A servo reads its output angle with a potentiometer on the output's axis. This part joins the potentiometer's shaft to the output gear.

- The gear has a slot in its underside, 5.2 mm wide, 7.4 mm long and 2.1 mm deep, with corner radii of 1.25 mm. At each end a nook 2.2 mm wide reaches 0.6 mm further.
- The sensor's shaft is 3 mm across with two flats 2 mm apart, and enters from below along the axis. The flats lie square to the slot's length.
- The two axes may be up to 0.2 mm apart in any direction.
- There must be no lost motion, and little side load on the sensor.
- The shaft is fitted blind, from below.
- Travel 190°, light torque. 100,000 a year.

Two axes that don't quite line up, and no lost motion: that calls for an Oldham coupling, which slides one way in the gear and the other way on the shaft.

The block is 7 mm long in a 7.4 mm slot, so it can move 0.2 mm each way. Across the slot it is 5.1 mm wide, with two small ribs on each flank that stand 0.03 mm over the slot's side. They crush on entry, take up the play and keep the block from dropping out.

The opening for the shaft is 3.4 mm long, which gives 0.2 mm each way along the flats. It is 1.94 mm wide, so it grips them by 0.06 mm and covers the scatter of a moulded slot.

Acetal slides well on metal and springs back from that grip. The lower edge of the opening is chamfered by 0.5 mm to find the shaft in a blind fit. The axes may be 0.2 mm apart and the block may lie 0.2 mm off the middle of its slot, 0.4 mm in all. Less the grip of 0.03 mm a side, a usual chamfer of 0.2 mm catches a flat that is 0.17 mm out of place, and could miss the shaft by 0.23 mm; 0.5 mm catches 0.47 mm. It leaves 0.35 mm of rim beside it, and 1.5 mm of the block's height to grip the flats. The mould's gate is at one end, where its stub falls in a nook.

The part in FreeCAD (millimetres):

```python
"""Drive insert."""

import math

import FreeCAD as App
import Part
from FreeCAD import Vector

FIT = 0.1  # play of the block across the gear's slot, which the ribs take up
CHAMFER = 0.2  # usual lead-in
INSERT_W, INSERT_L, INSERT_T, INSERT_R = 5.2, 7, 2, 1.25
INSERT_FLOAT = 0.2  # each way
INSERT_RIB_D, INSERT_RIB_PITCH, INSERT_CRUSH = 0.8, 3.4, 0.03  # two ribs on each flank
INSERT_GRIP = 0.06  # on the potentiometer's flats
INSERT_LEAD = 0.5  # finds the shaft blind, with the axes and the block each 0.2 out of place
POT_SHAFT_D = 3
POT_FLATS = 2


def rounded_rectangle(width, length, radius, z=0):
    """Wire centred on the Z axis, at height z."""
    x, y = width / 2 - radius, length / 2 - radius
    corners = [(x, y, 0), (-x, y, 90), (-x, -y, 180), (x, -y, 270)]
    arcs = []
    for cx, cy, start in corners:
        points = []
        for angle in (start, start + 45, start + 90):
            a = math.radians(angle)
            points.append(Vector(cx + radius * math.cos(a), cy + radius * math.sin(a), z))
        arcs.append(points)
    edges = []
    for i, points in enumerate(arcs):
        edges.append(Part.Arc(*points).toShape())
        edges.append(Part.LineSegment(points[2], arcs[(i + 1) % 4][0]).toShape())
    return Part.Wire(edges)


block = Part.Face(rounded_rectangle(INSERT_W - FIT, INSERT_L, INSERT_R)).extrude(Vector(0, 0, INSERT_T))
rib_x = (INSERT_W - INSERT_RIB_D + 2 * INSERT_CRUSH) / 2
ribs = []
for y in (-INSERT_RIB_PITCH / 2, INSERT_RIB_PITCH / 2):
    rib = Part.makeCylinder(INSERT_RIB_D / 2, INSERT_T, Vector(-rib_x, y, 0))
    ribs += [rib, rib.rotated(Vector(0, 0, 0), Vector(0, 0, 1), 180)]
block = block.multiFuse(ribs).removeSplitter()

top_w, top_l, top_r = INSERT_W - FIT - 2 * CHAMFER, INSERT_L - 2 * CHAMFER, INSERT_R - CHAMFER
spread = INSERT_T * math.tan(math.radians(40))
lead_in = Part.makeLoft(
    [
        rounded_rectangle(top_w + 2 * spread, top_l + 2 * spread, top_r + spread),
        rounded_rectangle(top_w, top_l, top_r, INSERT_T),
    ],
    True,
    True,
)
block = block.common(lead_in)

hole_w, hole_l = POT_SHAFT_D + 2 * INSERT_FLOAT, POT_FLATS - INSERT_GRIP
hole = Part.Face(rounded_rectangle(hole_w, hole_l, 0.3)).extrude(Vector(0, 0, INSERT_T))
block = block.cut(hole).removeSplitter().Solids[0]

hole_edges = [
    e
    for e in block.Edges
    if e.BoundBox.ZMax < 0.01
    and abs(e.CenterOfMass.x) < hole_w / 2 + 0.01
    and abs(e.CenterOfMass.y) < hole_l / 2 + 0.01
]
block = block.makeChamfer(INSERT_LEAD, hole_edges)

result = block
Part.show(result)
```
